- Removable lower half of a floating sweeping head. Datum: middle of the roll's axis; x right, y forward, z up, mm. The floor is at z −23.5.
- Roll: 50 diameter, x ±75. Litter up to 10 high enters from the front.
- Housing above z 0, except for two round pieces about the roll's axis that also hang below it: the drive bearings' boss, 24.5 diameter, x 76 to 90, and the motor plate's end, 26 diameter, x 90 to 92. M3 thumb screws from below at (±50,−38), (0,38).
- Two floor rollers, 16 diameter, on M3 screws at y −38, z −15.5, outboard of x 78.5 and −84.5. They carry about 10 N together.
- Left bearing 19 × 6, x −86 to −92, needs 0.7 end float each way.
- Belt on its pulley: x 93 to 101, radius 15.7, to be covered.
- Rubber blade 17 × 1.2 touches the floor at y −13.5, sloping up rearward at 33°.
- Side-brush tufts, 1.8 high, sweep under its ends. Floor strips: 5 high.
- Front casters sweep 30 round (±57,65).
- 1,000 a year.

Everything here hangs below one flat joint, so the guard is an ABS moulding that parts at the roll's axis and needs no slide. The roller holes are drilled in a jig.

Two end cheeks carry the rollers. Their lower edges run 3 mm above the floor, 1.2 mm over the tufts. Ramps of 30° at both ends let a 5 mm strip lift the head instead of stopping it.

The front wall ends 12 mm above the floor, so 10 mm litter gets in. Behind, the wall ends in a land 8 mm wide at 33°, to which the blade is bonded.

The channel's outer radius is 29.5 mm, which keeps about 5 mm from the casters however they stand. The pulley cover's inside radius is 16.7 mm, 1 mm clear of the belt. The bearing's seat is closed at both ends with 0.7 mm of float. Draft thins the cheeks downward, so a rib restores the full wall at each roller screw.

CAD program (FreeCAD, mm):

```python
"""Brush guard. The origin lies on the floor, 68 behind the middle of the roll's axis and 23.5 below it; x right, y forward, z up."""

import FreeCAD as App
import Part
from FreeCAD import Vector
import math

DRAFT = 1
LEAST_DRAFT = 0.6
TAB_T = 3
ROLL_D = 50
ROLL_Y = 68
BRISTLE_BITE = 1.5
ROLL_Z = ROLL_D / 2 - BRISTLE_BITE
CHANNEL_R, CHANNEL_WALL, CHANNEL_LEFT, CHANNEL_RIGHT = 27, 2.5, -82, 76
CHANNEL_OUT = CHANNEL_R + CHANNEL_WALL
FRONT_LIP_Z, CHEEK_Z, CHEEK_FLAT, CHEEK_TAIL, RAMP = 12, 3, (-44, 12), -53, 30
CHEEK_XS = (CHANNEL_RIGHT + CHANNEL_WALL / 2, CHANNEL_LEFT - CHANNEL_WALL / 2)
ROLLER_D = 16
ROLLER_HUB_D = 6
ROLLER_Y = 30
ROLLER_HOLE_D = 3.2
BLADE_TIP = -13.5
BLADE_ANGLE = 33
BLADE_W = 17
BLADE_LAND = 8
ROLL_BEARING_D = 19
ROLL_BEARING_W = 6
IDLE_BEARING_X = 86
IDLE_FLOAT = 0.7
EARS = [(-50, ROLL_Y - 38), (50, ROLL_Y - 38), (0, ROLL_Y + 38)]
COVER_R, COVER_WALL, COVER_X = 18.4, 1.7, 104
CLEAR = {3: 3.4, 4: 4.5, 5: 5.5}  # ISO 273 clearance holes
FAR = 400


def tan(degrees):
    return math.tan(math.radians(degrees))


def cylinder(r, x0, x1):
    """A cylinder about the roll's axis."""
    return Part.makeCylinder(r, x1 - x0, Vector(x0, ROLL_Y, ROLL_Z), Vector(1, 0, 0))


def prism(points, x0, x1):
    """A polygon square to the roll's axis, drawn out from x0 to x1; its points are (ahead of the axis, above it)."""
    corners = [Vector(x0, ROLL_Y + y, ROLL_Z + z) for y, z in points]
    return Part.Face(Part.makePolygon(corners + corners[:1])).extrude(Vector(x1 - x0, 0, 0))


def rectangle(x, y, z, w, h):
    """A level rectangular wire about its centre."""
    corners = [Vector(x + i * w / 2, y + j * h / 2, z) for i, j in ((-1, -1), (1, -1), (1, 1), (-1, 1))]
    return Part.makePolygon(corners + corners[:1])


EYE_R, THROAT_R = ROLL_BEARING_D / 2 + CHANNEL_WALL, 7
IDLE_SEAT = (IDLE_FLOAT - IDLE_BEARING_X, -IDLE_BEARING_X - ROLL_BEARING_W - IDLE_FLOAT)


def drafted(x0, x1, draft=DRAFT):
    """The room below the roll's axis between two faces across the roll, which lean in away from the axis."""
    depth, y = 40, ROLL_Y - 60
    lean = depth * tan(draft)
    corners = [
        Vector(x0, y, ROLL_Z),
        Vector(x1, y, ROLL_Z),
        Vector(x1 - lean, y, ROLL_Z - depth),
        Vector(x0 + lean, y, ROLL_Z - depth),
    ]
    return Part.Face(Part.makePolygon(corners + corners[:1])).extrude(Vector(0, 120, 0))


def half_round(r, x0, x1):
    """Lower half of a cylinder about the roll's axis, with drafted ends."""
    return cylinder(r, x0 - 1, x1 + 1).common(drafted(x0, x1))


def idle_seat(end_x):
    return [cylinder(THROAT_R, -FAR, 0), cylinder((ROLL_BEARING_D + 0.1) / 2, end_x, IDLE_SEAT[0])]


def on_blade(along, above=0):
    """A point of the blade's section, from its tip on the floor: how far it lies ahead of the roll's axis, and above it."""
    point = App.Rotation(Vector(0, 0, 1), -BLADE_ANGLE).multVec(Vector(-along, above, 0))
    return BLADE_TIP + point.x, point.y - ROLL_Z


def guard_walls():
    """The guard between its cheeks, with the channel still filled: a front wall that ends high enough for litter, and a rear wall with the blade's land."""
    foot, heel, lip = on_blade(BLADE_W - BLADE_LAND), on_blade(BLADE_W), FRONT_LIP_Z - ROLL_Z
    x0, x1 = -FAR / 2, FAR / 2
    walls = cylinder(CHANNEL_OUT, x0, x1)
    walls = walls.fuse(prism([(0, 0), foot, heel, (heel[0] - 0.4, -6)], x0, x1))
    below = [on_blade(BLADE_W - BLADE_LAND, 5), foot, on_blade(2 * BLADE_W), (-50, -50), (50, -50), (50, lip), (0, lip)]
    walls = walls.cut(prism(below, x0, x1))
    return walls.fuse(cylinder(CHANNEL_R, x0, x1)).removeSplitter()


def make_ear(x, y):
    """A screw tab with rounded corners, its top level with the roll's axis."""
    w, h = 12, 17
    middle = y - math.copysign(2.5, y - ROLL_Y)
    ear = Part.makeBox(w, h, TAB_T, Vector(x - w / 2, middle - h / 2, ROLL_Z - TAB_T))
    return ear.makeFillet(5, [e for e in ear.Edges if e.BoundBox.ZLength > TAB_T / 2])


def make_brush_guard():
    """Lower half of the brush head; it holds the idle bearing with end float, and covers the pulley. Its two cheeks carry the rollers. They run clear of the floor and of the side brushes' tufts, and their ramps lift the head over strips."""
    heel, toe = CHEEK_FLAT
    out, low = CHANNEL_OUT + 0.1, CHEEK_Z - ROLL_Z
    left, right = CHANNEL_LEFT - CHANNEL_WALL, CHANNEL_RIGHT + CHANNEL_WALL
    cheek = [
        (CHEEK_TAIL, 0),
        (CHEEK_TAIL + 0.3, low + (heel - CHEEK_TAIL) * tan(RAMP)),
        (heel, low),
        (toe, low),
        (out - 0.3, low + (out - toe) * tan(RAMP)),
        (out, 0),
    ]
    guard = prism(cheek, left, right).common(drafted(left, right))
    guard = guard.cut(drafted(CHANNEL_LEFT, CHANNEL_RIGHT, -DRAFT).cut(guard_walls()))
    guard = guard.fuse([
        half_round(EYE_R, IDLE_SEAT[1] - 2, CHANNEL_LEFT),
        half_round(COVER_R, CHANNEL_RIGHT + 1, COVER_X),
    ]).removeSplitter()
    guard = guard.fuse([make_ear(x, y) for x, y in EARS]).removeSplitter()

    for cutter in (
        half_round(CHANNEL_R, CHANNEL_LEFT, CHANNEL_RIGHT),
        half_round(COVER_R - COVER_WALL, right - 0.5, COVER_X - COVER_WALL),
        cylinder(EYE_R + 0.5, 0, right + 1),
    ):
        guard = guard.cut(cutter)
    for cutter in idle_seat(IDLE_SEAT[1]):
        guard = guard.cut(cutter)
    for x, y in EARS:
        guard = guard.cut(Part.makeCylinder(CLEAR[3] / 2, 8, Vector(x, y, ROLL_Z - 4)))
    guard = guard.removeSplitter()

    # A rib brings each cheek back to a full wall at its roller's screw
    w = CHANNEL_WALL + 2 * (ROLL_Z - ROLLER_D / 2 - ROLLER_HUB_D / 2) * tan(LEAST_DRAFT)
    h = ROLLER_HUB_D + 2
    narrowing = 2 * (ROLL_Z - CHEEK_Z) * tan(LEAST_DRAFT)
    for x in CHEEK_XS:
        rib = Part.makeLoft([
            rectangle(x, ROLLER_Y, CHEEK_Z, w - narrowing, h - narrowing),
            rectangle(x, ROLLER_Y, ROLL_Z, w, h),
        ], True, True)
        guard = guard.fuse(rib).removeSplitter()
        guard = guard.cut(Part.makeCylinder(ROLLER_HOLE_D / 2, 6, Vector(x - 3, ROLLER_Y, ROLLER_D / 2), Vector(1, 0, 0)))
    return guard


result = make_brush_guard()
Part.show(result)
```
